A servo motor in a robot's elbow drives a hardened wheel of 90 teeth, module 2, 20° pressure angle, through this pinion. All distances count from the motor's flange face. The motor shaft is Ø22 mm with a shoulder at 10 mm and its end at 55 mm, a 6 mm key standing 2.5 mm proud, and an M8 thread in the end for a screw and washer. The wheel's axis is 140 mm away and its teeth lie between 36 and 55 mm; another wheel's teeth begin at 67 mm. Motor and pinion go in together through a Ø110 mm bore. Torque is 14.3 Nm, 22 Nm at peak, both ways at up to 2,800 rpm in oil. 300 are made a year.

Centre distance and wheel settle the teeth: 2 × 140 / 2 - 90 = 50. The tip diameter is then 104 mm, which passes the 110 mm bore with 3 mm a side.

The teeth run from 34 to 56 mm, so they overlap the wheel's at both ends and stay 11 mm clear of the next wheel. The load is light, 22 Nm / 0.05 m = 440 N. Hardness is there for wear at 2,800 rpm: 16MnCr5, case-hardened and ground, to match the wheel.

Behind the teeth a Ø42 hub reaches back to the shaft's shoulder at 10 mm. The front face stands 1 mm beyond the shaft's end, so the washer presses on the gear and not on the shaft, and the screw clamps the pinion against the shoulder.

The keyway runs right through, which lets it be broached in one pass, and leaves 7 mm of hub over it. The blank is turned, then the teeth are hobbed.

CAD program (CadQuery, mm):

```python
"""J5 pinion."""

from math import acos, cos, degrees, pi, radians, sin, tan
import cadquery as cq

LEAD_IN = 0.5  # chamfer on shaft ends, spigots and seats, and on the cut edges that a hand meets
PRESSURE_ANGLE = radians(20)


def polar(radius, angle):
    return radius * cos(radians(angle)), radius * sin(radians(angle))


# A shaft end with a DIN 6885 key
shaft_d = 22
key = 6  # width
proud = 2.5  # of the key over the shaft
keyway = shaft_d / 2 + proud + 0.3

SHAFT_SHOULDER = 10  # in front of the flange
hub_d, hub_end = 42, 34
end = 56

# Involute teeth
module, count, backlash = 2, 50, 0.05
pitch_radius = module * count / 2
tip_d = module * (count + 2)


def half_angle(r):
    """Half a tooth's thickness at radius r, in degrees."""
    roll = acos(min(pitch_radius * cos(PRESSURE_ANGLE) / r, 1))
    at_pitch = (pi * module / 2 - backlash) / (2 * pitch_radius)
    return degrees(at_pitch + tan(PRESSURE_ANGLE) - PRESSURE_ANGLE - tan(roll) + roll)


def flank(tooth, side):
    return [polar(r, tooth * 360 / count + side * half_angle(r)) for r in (root, (root + tip) / 2, tip)]


# A half section (radius, z), with a lead-in on every edge
gear = (
    cq.Workplane("XZ")
    .polyline([
        (hub_d / 2 - LEAD_IN, SHAFT_SHOULDER),
        (hub_d / 2, SHAFT_SHOULDER + LEAD_IN),
        (hub_d / 2, hub_end),
        (tip_d / 2 - LEAD_IN, hub_end),
        (tip_d / 2, hub_end + LEAD_IN),
        (tip_d / 2, end - LEAD_IN),
        (tip_d / 2 - LEAD_IN, end),
        (shaft_d / 2 + LEAD_IN, end),
        (shaft_d / 2, end - LEAD_IN),
        (shaft_d / 2, SHAFT_SHOULDER + LEAD_IN),
        (shaft_d / 2 + LEAD_IN, SHAFT_SHOULDER),
    ])
    .close()
    .revolve(360, (0, 0, 0), (0, 1, 0))
)

gear = gear.cut(
    cq.Workplane("XY", origin=(0, 0, SHAFT_SHOULDER))
    .box(keyway, key, end - SHAFT_SHOULDER, centered=(False, True, False))
)

# Cuts involute teeth; one stands on +x
root, tip = pitch_radius - 1.25 * module, tip_d / 2 + 0.1
gaps = cq.Workplane("XY", origin=(0, 0, hub_end)).circle(tip + 1).moveTo(*flank(0, -1)[0])
for k in range(count):
    rising, falling, following = flank(k, -1), flank(k, 1), flank(k + 1, -1)
    gaps = (
        gaps.threePointArc(rising[1], rising[2])
        .lineTo(*falling[2])
        .threePointArc(falling[1], falling[0])
        .lineTo(*following[0])
    )
gaps = gaps.close().extrude(end - hub_end)

result = gear.cut(gaps)
```
